This pin joins one pair of crawler chain links to the next. Eighty-eight go into each machine, 10,560 a year; the two that close the chains are a separate part.

Distances are from the chain's middle, the same on both sides. The outer links hold the pin in honed 24 mm eyes, from 43 to 55 mm. Between them a hardened bush with a 24.4 mm bore turns on the pin, out to 38 mm. The inner links pull on that bush from 21 to 38 mm. Seal rings fill the space between bush and eye. The rollers' flanges pass close by, from 61 mm outward.

The chain pulls up to 51 kN with the drive stalled, and the joint swings through about 36° at each wheel. The pin must stay put in its eyes without any other lock, and must be pressed in without scoring them.

Two things load the pin: wear under the bush, and bending between the inner and outer links. It is a plain length of 42CrMo4 bright bar, faced and chamfered, then induction hardened for the bush and ground centreless along its whole length.

Ground to 24.08 mm, it has 0.08 mm of grip in each eye and still passes freely through the bush. At 116 mm long it stands 3 mm out of each outer link, so the eye is gripped over its full 12 mm. Chamfers of 1.5 mm lead it in.

Each end carries 25.5 kN. Over 455 mm² that is 56 MPa in shear. The pull enters about 29.5 mm from the middle and leaves at 49, so bending is 25,500 × 19.5 = 497,000 Nmm, or about 365 MPa on a 24 mm round. That is high, but it comes only with a stalled drive, and tempered 42CrMo4 has the strength for it.

The model, in CadQuery:

```python
"""Track pin."""

import cadquery as cq

PIN_D = 24
PIN_L = 116
PIN_GRIP = 0.08

result = (
    cq.Workplane("XY")
    .circle((PIN_D + PIN_GRIP) / 2)
    .extrude(PIN_L / 2, both=True)
    .faces("|Z")
    .edges()
    .chamfer(1.5)
)
```
